Design the arm that carries one rear motor of a 4-inch quadcopter. In mm from the aircraft's centre, x outward, y rearward:

- Motor axis at (71, 52.5); four M2 screws from below on a 9 circle. The can is 18 in diameter. The shaft ends 1 below the mounting face and carries a clip 3.4 across there.
- The root is clamped between two flat plates by M2 screws at (12.3, -2.3) and (16.5, -17.9). The first also holds a post, so it may be eased but not removed when an arm is changed.
- Heads of board screws, 3.8 across, sit level with the root at (18, -25.2) and (0, -7.2).
- Front and rear blade tips pass 3.4 apart; play must not let them touch.
- Loads at the motor: 3.5 N thrust, 11 N in landing. In a crash the arm must fail before the plates, which hold about 100 N.
- A flat lead sleeve 5.2 wide lies along it.
- 2,000 a year, half for each side; dealers want few different spares.

A flat arm with plain through-holes can be turned over for the other side, so dealers stock one pattern. It is routed from 3 mm aluminium 7075-T6.

The blade is 7 mm wide, enough to carry the lead sleeve. It yields at about 480 × 10.5 / 66 = 76 N at the motor, below the plates' 100 N. Under landing load it sees about 70 MPa.

The screw that must stay gets an open hook; the other gets a hole. With that one out, the arm swings and unhooks. Both are 2.1 mm wide and stand 16 mm apart, which keeps the arm's play in its plane small enough for the blade gap. The hook's mouth is rounded so that it finds the screw.

The motor pad is 15 mm wide, with a 4 mm hole to clear the shaft clip. Its pointed tip reaches about 13 mm from the shaft, some 4 mm beyond the can, and meets an obstacle before the can does. A 3.2 mm hole lies behind the tip.

The model, in build123d:

```python
"""Rear arm."""

from math import radians, sin, tan
from build123d import *

ARM_T = 3
CORNER_R = 1  # least corner of a routed outline
M2_CLEAR = 2.2
M2_CLOSE = 2.1
REAR_POST = (12.3, -2.3)
REAR_MOTOR, REAR_SWEEP = (71, 52.5), 48
ARM_W, MOTOR_PAD_W = 7, 15
MOTOR_PAD_FROM, MOTOR_PAD_TO, MOTOR_PAD_NECK, GUARD_TIP = -7, 5.5, -13.5, 13.9
GUARD_HOLE_AT, GUARD_HOLE_D, SHAFT_HOLE_D = 8.7, 3.2, 4
MOTOR_PCD = 9  # 1404 motor face: four M2 on a 9 mm circle
WAIST = 21.6
REAR_LOCK = (16.5, -17.9)
HOOK_L, HOOK_LEAD = 6, 0.6


def rounded_line(corners, closed=False):
    """The lines and arcs of a polyline through corners (x, y, radius)."""
    points, edges = [Vector(corner[:2]) for corner in corners], []
    for k in range(len(points)) if closed else range(1, len(points) - 1):
        at, radius = points[k], (*corners[k], CORNER_R)[2]
        back, on = (points[k - 1] - at).normalized(), (points[(k + 1) % len(points)] - at).normalized()
        half = radians(back.get_angle(on)) / 2
        edges.append(Edge.make_three_point_arc(at + back * radius / tan(half), at + (back + on).normalized() * radius * (1 / sin(half) - 1), at + on * radius / tan(half)))
    starts, ends = [arc @ 0 for arc in edges], [arc @ 1 for arc in edges]
    gaps = zip(ends, starts[1:] + starts[:1]) if closed else zip(points[:1] + ends, starts + points[-1:])
    return edges + [Edge.make_line(a, b) for a, b in gaps if (b - a).length > 1e-6]


def outline(corners):
    """A polygon with round corners."""
    if sum(a[0] * b[1] - a[1] * b[0] for a, b in zip(corners, corners[1:] + corners[:1])) < 0:
        corners = corners[::-1]
    with BuildSketch() as sketch:
        with BuildLine():
            add(rounded_line(corners, closed=True))
        make_face()
    return sketch.sketch


def arm(motor, sweep, flares, root, post, lock):
    """An arm as it lies on the left; turned over, it fits the right. flares: where its two edges begin to widen."""
    end = Location((*motor, 0), sweep)
    hook = Location(Plane((*post, 0), x_dir=Vector(post) - Vector(lock), z_dir=(0, 0, 1)))
    edge = [(MOTOR_PAD_NECK, ARM_W / 2, 8), (MOTOR_PAD_FROM, MOTOR_PAD_W / 2, 3), (MOTOR_PAD_TO, MOTOR_PAD_W / 2, 2)]
    blade = [(flares[0], -ARM_W / 2, 4), *[(s, -t, r) for s, t, r in edge], (GUARD_TIP, 0, 2), *edge[::-1], (flares[1], ARM_W / 2, 4)]
    corners = [(*tuple((end * Pos(s, t)).position)[:2], r) for s, t, r in blade] + root
    with BuildPart() as body:
        with BuildSketch() as plan:
            add(outline(corners))
            with Locations(hook):
                SlotCenterPoint((HOOK_L / 2, 0), (0, 0), M2_CLOSE, mode=Mode.SUBTRACT)
            fillet(plan.vertices().sort_by_distance((hook * Pos(HOOK_L / 2, 0)).position)[:2], HOOK_LEAD)
        extrude(amount=ARM_T)
        with Locations(lock):
            Hole(M2_CLOSE / 2)
        with Locations(end):
            Hole(SHAFT_HOLE_D / 2)
            with PolarLocations(MOTOR_PCD / 2, 4, 45):
                Hole(M2_CLEAR / 2)
            with Locations((GUARD_HOLE_AT, 0)):
                Hole(GUARD_HOLE_D / 2)
    return body.part


root = [(17, 3, 10), (7, 1), (7, -7, 4), (13.2, -21.8, 2), (WAIST, -21.8), (WAIST, -14.5, 24)]

result = arm(REAR_MOTOR, REAR_SWEEP, (-70, -66), root, REAR_POST, REAR_LOCK)
```
